- **Need:** 20,000 a year, for a gumball machine on a shop counter; on show and wiped often.
- **Job:** close the canister's filling hole, and pass a lock's pull to the canister.
- **Datum:** canister axis; z = 0 at its flat shoulder, which runs from 163 to 170 mm diameter.
- **Canister inside that:** a neck up to 161 mm across, a ledge at z 4.5 and a top at z 8. On the ledge, at 71.5 to 77.5 mm radius, stand eight pairs of lugs, 3.3 mm high with 2.6 mm between them. The first pair is 22.5 degrees from the side rods. They must keep this part from turning.
- **Side rod heads:** 56 mm either side of the axis, 9 mm across, up to z 13.5.
- **Lock:** 18 mm barrel with two lugs, 3 mm wide and 21 mm across both. Its 24 mm head seats at z 34. It must not turn here.
- **Load:** 790 N down, from the lock's head.

The lock pulls at the centre and the canister supports only the edge, so the lid is a dome, 168 mm across and 34 mm high. It is die-cast in zinc with a 2.2 mm wall and chromed. Its rim stands on the canister's flat shoulder.

Four ribs under the dome run from the lock's boss out to 60 mm radius and spread the 790 N. The side rods' heads end well below them.

The lock's hole is 19.2 mm at the top and narrows with draft to 18.4 mm, still clear of the barrel. Two keyways beside it take the lugs, so the lock's shell can't turn in the lid.

Eight short ribs inside the rim reach down between the canister's lugs and stop the lid itself from turning. They taper from about 1.9 mm where they leave the wall to about 1.5 mm at their ends, so they drop in easily. They stop 0.5 mm above the ledge, so that only the rim carries the load. Everything opens up or down, without slides.

The part in FreeCAD (millimetres):

```python
"""Lid. The canister's shoulder, z = 0 in the brief, is at z = 367 here."""

from math import radians, sin, tan
import FreeCAD as App
import Part
from FreeCAD import Vector

LID_FOOT = 367
LEDGE_Z = 371.5
LID_TOP = 401
DRAFT = 2
WALL = 2.2
LID_OUT = [(84, LID_FOOT), (81, 379.5, 11), (70.5, 381, 1), (66, 392.8, 14), (16, LID_TOP, 40), (0, LID_TOP)]
LID_IN = [(0, LID_TOP - WALL), (16, LID_TOP - WALL, 38), (64.4, 390.8, 11.8), (69, 379, 2), (79.2, 377.6, 8.8), (81.8, LID_FOOT)]
LID_BOSS, LID_RIBS, LID_RIB_AT, LID_RIB_T = 385, 8, 77, 2.2
LOCK_D = 18
LOCK_LUG = (3, 21)
Z_AXIS = Vector(0, 0, 1)


def slope(angle):
    return tan(radians(angle))


def outline(points):
    """A face through (x, z) or (x, z, corner radius)."""
    corners = [Vector(p[0], 0, p[1]) for p in points]
    starts, ends, edges = [], [], []
    for i, (x, z, *radius) in enumerate(points):
        corner = corners[i]
        start = end = corner
        if radius:
            r = radius[0]
            back = (corners[i - 1] - corner).normalize()
            ahead = (corners[(i + 1) % len(corners)] - corner).normalize()
            half = back.getAngle(ahead) / 2
            start = corner + back * (r / tan(half))
            end = corner + ahead * (r / tan(half))
            middle = corner + (back + ahead).normalize() * (r / sin(half) - r)
        if i:
            edges.append(Part.LineSegment(ends[-1], start).toShape())
        if radius:
            edges.append(Part.Arc(start, middle, end).toShape())
        starts.append(start)
        ends.append(end)
    edges.append(Part.LineSegment(ends[-1], starts[0]).toShape())
    return Part.Face(Part.Wire(edges))


def turned(points):
    """A section of (radius, z) revolved about Z."""
    return outline(points).revolve(Vector(0, 0, 0), Z_AXIS, 360)


def pin(d, z0, z1, draft=DRAFT):
    """A boss or cored hole, d across at z0 and narrower toward z1."""
    return turned([(0, z0), (d / 2, z0), (d / 2 - abs(z1 - z0) * slope(draft), z1), (0, z1)])


def boss(d, z0, z1):
    """A drafted boss that stands on a wall at z0, with a radius at its root."""
    sunk, r = z0 - 0.3 * (1 if z1 > z0 else -1), d / 2
    return turned([(0, sunk), (r + 0.7, sunk), (r + 0.7, z0), (r, z0, 0.6), (r - abs(z1 - z0) * slope(DRAFT), z1), (0, z1)])


def block(width, length, z0, z1, draft=DRAFT):
    """A rectangle at z0, drawn to z1 with draft."""
    height = abs(z1 - z0)
    inset = height * slope(draft)
    x, y = width / 2, length / 2
    # a wedge narrows along its own Y
    wedge = Part.makeWedge(-x, 0, -y, -y + inset, -x + inset, x, height, y, y - inset, x - inset)
    turn = 90 if z1 > z0 else -90
    return wedge.rotated(Vector(0, 0, 0), Vector(1, 0, 0), turn).translated(Vector(0, 0, z0))


def polar(shape, radius, start, count):
    """Copies of a shape, evenly spaced about Z."""
    moved = shape.translated(Vector(radius, 0, 0))
    return [moved.rotated(Vector(0, 0, 0), Z_AXIS, start + i * 360 / count) for i in range(count)]


width, over = LOCK_LUG
rim_rib = block(12, LID_RIB_T, 382, LEDGE_Z + 0.5)
dome_rib = block(50, LID_RIB_T, LID_TOP, LID_BOSS + 5)
ribs = Part.makeCompound(
    polar(rim_rib, LID_RIB_AT, 180 / LID_RIBS, LID_RIBS)
    # they spread the lock's pull over the dome
    + polar(dome_rib, 35, 45, 4)
).common(turned([*LID_OUT, (0, LID_FOOT)]).translated(Vector(0, 0, -1)))

lid = turned(LID_OUT + LID_IN)
lid = lid.fuse(ribs)
lid = lid.fuse(boss(LOCK_D + 5.6, LID_TOP - WALL, LID_BOSS))
lid = lid.fuse(block(width + 5.4, over + 5.6, LID_TOP - 1, LID_BOSS))
lid = lid.cut(pin(LOCK_D + 1.2, LID_TOP, LID_BOSS, 1.5))
lid = lid.cut(block(width + 1, over + 1.2, LID_TOP, LID_BOSS, 1))  # keyways for the lock's lugs

result = lid.removeSplitter()
Part.show(result)
```
